This is the pivot of a hand-moved support arm. It also carries the clamping force that gives the joint its drag. Datum: the arm's mid-plane.

- Two fixed plain bushes, bore 16.04 mm, have flanges whose outer faces lie 25.5 mm to each side.
- The arm's hub between them is 30 mm wide with a 16 mm bore. A set screw in it, on the mid-plane, has a 4 mm round dog, which must turn the pin but let it move 2 mm each way endwise.
- On the left come a washer (13 mm bore, 2.5 thick), two disc springs (12.2 mm bore, 2.2 together) and an M12 × 1 nut 7.6 mm high.
- Cover halves lie against both ends, 39 mm out, each held by a central M4 screw.
- Loads: 830 N endwise, 2,500 N across, 2.5 N·m from the flanges' friction.
- 60 degrees of swing; 150 a year.

The pin must turn with the hub yet float, so that tightening one nut squeezes both sides of the joint. A clamped pin would load one side only.

I turn it from stainless 303, with journal and thread in one chucking so that they run true. The journal is 15.97 mm. On the right a 24 mm flange, 4 mm thick, bears on the bush; on the left an M12 × 1 thread takes springs and nut, which end at 37.8 mm. Both ends reach 39 mm and are tapped M4 for the covers.

A milled keyway, 4.05 mm wide, 8 mm long and 2.5 mm deep, takes the 4 mm dog and leaves the 2 mm of float each way. The friction's 2.5 N·m puts about 370 N on the dog.

Across the pin, 1,250 N at each bush with a 13 mm lever is 16 N·m, or about 48 MPa at the keyway. The relief before the thread is 9.6 mm thick, and 830 N pulls it with 11.5 MPa.

CAD program (build123d, mm):

```python
"""Shoulder pin."""

import math
from build123d import *

UP = (0, 0, 1)
DOWN = (0, 0, -1)
PITCH = {3: 0.5, 4: 0.7, 5: 0.8, 6: 1, 8: 1.25, 10: 1.5, 12: 1.75}
WALL = 3
CHEEK_Y = 16.5
CHEEK_T = 8
ARM_HALF_W = 42
SHOULDER_PIN_D = 16


def facing(point, way, across=None):
    return Location(Plane(origin=point, x_dir=across, z_dir=way) if across else Plane(origin=point, z_dir=way))


def bore(points, way, d, depth):
    """Holes whose mouths lie at the points and look along way."""
    with Locations(*[facing(p, way) for p in points]):
        Cylinder(d / 2, depth, align=(Align.CENTER, Align.CENTER, Align.MAX), mode=Mode.SUBTRACT)


def tapped(points, way, d, depth):
    """Blind tapped holes: the core hole runs two pitches past the thread."""
    bore(points, way, d, depth)
    bore(points, way, round(d - PITCH[d] + 0.001, 1), depth + 2 * PITCH[d])


def turn(*section, mode=Mode.ADD):
    """Revolves a section of (radius, z) or (radius, z, corner radius) about z."""
    revolve(Plane.XZ * rounded(*section), Axis.Z, mode=mode)


def prism(face, plane, start, end, mode=Mode.ADD):
    extrude(plane.offset(start) * face, amount=end - start, dir=plane.z_dir, mode=mode)


def rounded(*corners):
    """A face through corners (x, y) or (x, y, radius)."""
    turns, points = [], [Vector(*c[:2]) for c in corners]
    for k, corner in enumerate(corners):
        p, r = points[k], corner[2] if len(corner) > 2 else 0
        a, b = (points[k - 1] - p).normalized(), (points[(k + 1) % len(points)] - p).normalized()
        half = math.radians(a.get_angle(b)) / 2
        turns.append((p + a * (r / math.tan(half)), p + (a + b).normalized() * (r / math.sin(half) - r), p + b * (r / math.tan(half))) if r else (p, p, p))
    lines = [Edge.make_line(a[2], b[0]) for a, b in zip(turns, turns[1:] + turns[:1]) if (a[2] - b[0]).length > 1e-6]
    face = Face(Wire(lines + [Edge.make_three_point_arc(*t) for t in turns if (t[0] - t[2]).length > 1e-6]))
    return face if face.normal_at().Z > 0 else -face


def oblong(x0, x1, y0, y1, r=0):
    return rounded((x0, y0, r), (x1, y0, r), (x1, y1, r), (x0, y1, r))


def centred(length, width, r=0, at=(0, 0)):
    return oblong(at[0] - length / 2, at[0] + length / 2, at[1] - width / 2, at[1] + width / 2, r)


CHEEK_OUT = CHEEK_Y + CHEEK_T
PIN_END = ARM_HALF_W - WALL
BUSH_OUT = CHEEK_OUT + 1
DOG_D = 4
KEYWAY_L, KEYWAY_W, KEYWAY_FLOOR = 8, DOG_D + 0.05, SHOULDER_PIN_D / 2 - 2.5


def shoulder_pin_section():
    """From the right end (+z) to the left one, which has an M12 x 1 thread."""
    r = SHOULDER_PIN_D / 2 - 0.015
    return [(0, PIN_END), (5.5, PIN_END), (6, PIN_END - 0.5), (6, BUSH_OUT + 4), (11.5, BUSH_OUT + 4), (12, BUSH_OUT + 3.5), (12, BUSH_OUT), (r, BUSH_OUT), (r, 0.5 - CHEEK_OUT), (r - 0.5, -CHEEK_OUT),
            (4.8, -CHEEK_OUT), (4.8, -CHEEK_OUT - 3), (6, -CHEEK_OUT - 3), (6, 1 - PIN_END), (5, -PIN_END), (0, -PIN_END)]


with BuildPart() as pin:
    turn(*shoulder_pin_section())
    prism(centred(KEYWAY_W, KEYWAY_L, KEYWAY_W / 2), Plane.YZ, KEYWAY_FLOOR, SHOULDER_PIN_D / 2, Mode.SUBTRACT)
    tapped([(0, 0, PIN_END)], UP, 4, 9)
    tapped([(0, 0, -PIN_END)], DOWN, 4, 9)

result = pin.part
```
